- One of a pair that holds two control boxes upright above a truss base.
- Datum: the centre of the base's upper chord. A second chord lies parallel, 240 mm away, down a face that leans 30 degrees from upright. Both are 50.8 mm in diameter.
- Each chord has an M6 U-bolt with legs 56.8 mm apart. The flat face of its saddle is 27.4 mm from the chord's centre.
- The lower box is fixed by M6 screws 236 and 488 mm above the datum. Its back is upright, within 10 mm of plumb over the chord.
- An M6 earth screw goes 132 mm above the datum.
- The boxes weigh about 10 kg. Someone leaning on them pushes with 100 N at the upper screws, shared by the pair.
- Outdoors; ten a year.

Leaning on the boxes is the hard case. Half of 100 N acts some 450 mm above the first U-bolt leg, which makes 22.5 N m. A strip 44 mm wide and 7.94 mm thick sees 57 MPa at a hole, and gives by about 12 mm at the top. At 6.35 mm it would give twice that, so the heavier plate is worth its weight.

One bend of 30 degrees turns the sloping truss face into an upright for the boxes. The lower leg is 337 mm long and lies on the saddles of both chords. Two U-bolts 240 mm apart hold it against tipping far better than one could.

The metal is 5052-H32, which takes a 15 mm inside radius at this thickness; 6061-T6 would be likely to crack. The blank is laser-cut and bent, and then the seven 6.6 mm holes are drilled in a jig, so that the bend's tolerance doesn't shift them.

CAD program (build123d, mm):

```python
"""Box bracket. Its upright runs up along -x from the bend; its slanted leg lies on two chords of the base.

The origin is on the upright's rear face where the bend starts, 72.8 above the upper chord's centre and 6.8 behind it; z points toward the boxes.
BASE_Z, BOX_Z, EARTH_Z and BRACKET_Z are heights above the ground.
"""

import math
from collections import namedtuple
from build123d import *

HEAVY = 7.94
SIDE = 240  # between chord centres
RISE = SIDE * math.sin(math.radians(60))
CHORD_D = 50.8
CHORD_R = CHORD_D / 2
BASE_Z = 380  # lower chords of the base
U_BOLT_D = 6
SADDLE_T = 2
SADDLE_R = CHORD_R + SADDLE_T
U_BOLT_X = CHORD_R + U_BOLT_D / 2
BOX_Z = 950
BRACKET_W = 44
BRACKET_T = HEAVY
BRACKET_R = 15
BRACKET_OVER = 55
BRACKET_UP = 430
BRACKET_TOE = 42
BOX_SCREW_Z = 126
BRACKET_LEAN = math.radians(30)
BRACKET_Z = BASE_Z + RISE + SADDLE_R * math.sin(BRACKET_LEAN) + BRACKET_OVER * math.cos(BRACKET_LEAN) + (BRACKET_R + BRACKET_T) * math.sin(BRACKET_LEAN)
EARTH_Z = 720
PITCHES = {3: 0.5, 4: 0.7, 5: 0.8, 6: 1, 8: 1.25, 10: 1.5, 12: 1, 16: 2, 20: 1.5}  # M12 and M20 are fine threads
CLEAR = {3: 3.4, 4: 4.5, 5: 5.5, 6: 6.6, 8: 9, 10: 11}
Z = Vector(0, 0, 1)
Bore = namedtuple("Bore", "at along d depth tapped blind", defaults=(False, False))


def at(origin, z=Z, x=None):
    return Plane(origin, x_dir=x, z_dir=z).location


def polar(r, degrees, about=(0, 0)):
    return about[0] + r * math.cos(math.radians(degrees)), about[1] + r * math.sin(math.radians(degrees))


def pilot(bore):
    """Diameter and full-size depth of the drill."""
    pitch = PITCHES[bore.d] if bore.tapped else 0
    return round(bore.d - pitch + 0.01, 1), bore.depth + 2 * pitch * bore.blind


def drilled(bores):
    tools = []
    for bore in bores:
        (d, depth), r = pilot(bore), bore.d / 2
        point = [(d / 2, bore.depth), (d / 2, depth), (0, depth + 0.3 * d)] if bore.blind else [(0, bore.depth)]
        tools.append(at(bore.at, bore.along) * Solid.revolve(half_section([(0, 0), (r, 0), (r, bore.depth), *point]).face(), 360, Axis.Z))
    return tools


def half_section(profile):
    with BuildSketch(Plane.XZ) as section:
        Polygon(*profile, align=None)
    return section.sketch


BRACKET_SLANT = BRACKET_OVER + SIDE + BRACKET_TOE
BRACKET_LEG = Plane(Location(Vector(math.sin(BRACKET_LEAN), 0, 1 - math.cos(BRACKET_LEAN)) * (BRACKET_R + BRACKET_T), (0, -math.degrees(BRACKET_LEAN), 0)))
BRACKET_BORES = [Bore((BRACKET_Z - z, 0, 0), Z, CLEAR[6], BRACKET_T) for z in (EARTH_Z, BOX_Z - BOX_SCREW_Z, BOX_Z + BOX_SCREW_Z)] + [
    Bore(BRACKET_LEG.from_local_coords((BRACKET_OVER + chord + side * U_BOLT_X, 0)), BRACKET_LEG.z_dir, CLEAR[6], BRACKET_T) for chord in (0, SIDE) for side in (-1, 1)]

lean = math.degrees(BRACKET_LEAN)
centre = (0, BRACKET_R + BRACKET_T)
outer, inner = polar(BRACKET_R + BRACKET_T, lean - 90, centre), polar(BRACKET_R, lean - 90, centre)
with BuildPart() as bracket:
    with BuildSketch(Plane.XZ):
        with BuildLine():
            Polyline((0, BRACKET_T), (-BRACKET_UP, BRACKET_T), (-BRACKET_UP, 0), (0, 0))
            CenterArc(centre, BRACKET_R + BRACKET_T, -90, lean)
            Polyline(outer, polar(BRACKET_SLANT, lean, outer), polar(BRACKET_SLANT, lean, inner), inner)
            CenterArc(centre, BRACKET_R, -90, lean)
        make_face()
    extrude(amount=BRACKET_W / 2, both=True)
    add(drilled(BRACKET_BORES), mode=Mode.SUBTRACT)

result = bracket.part
```
